- A toy quadcopter holds its height by a small air-pressure sensor on its circuit board. This part keeps the propellers' gusts off the sensor, yet lets slow changes of pressure through.
- The sensor sits in the middle of the part; nothing may press on it.
- Deck above: 2.5 mm over the board, with a round rib 0.4 mm deep, 4.2 mm inside and 5.6 mm outside diameter, centred over the sensor.
- It must stay in place on the board until the deck is fitted, and then seal at both faces despite the mouldings' spread.
- Loads: only the squeeze between deck and board.
- 200,000 a year.

A solid wall would block gusts and slow changes alike. Open-cell polyurethane foam does what is asked: air seeps through it, but a quick puff is damped.

The shape is a ring, so the sensor stands free in its 3.4 mm hole. With an outside diameter of 6.4 mm, the ring reaches 0.4 mm past the deck's rib on both sides, and the rib presses into its middle.

It is 3 mm thick for a gap of 2.5 mm. That gives 0.5 mm of squeeze under the deck and 0.9 mm under the rib, enough to keep both faces closed if deck or board sits a little off. The ring is cut from self-adhesive sheet on a steel-rule die and stuck to the board.

The part in FreeCAD (millimetres):

```python
"""Sensor foam."""

import FreeCAD as App
import Part
from FreeCAD import Vector

BARO_FOAM_D = 6.4
BARO_FOAM_HOLE_D = 3.4
BARO_FOAM_T = 3

ring = Part.makeCylinder(BARO_FOAM_D / 2, BARO_FOAM_T)
ring = ring.cut(Part.makeCylinder(BARO_FOAM_HOLE_D / 2, BARO_FOAM_T))

result = ring
Part.show(result)
```
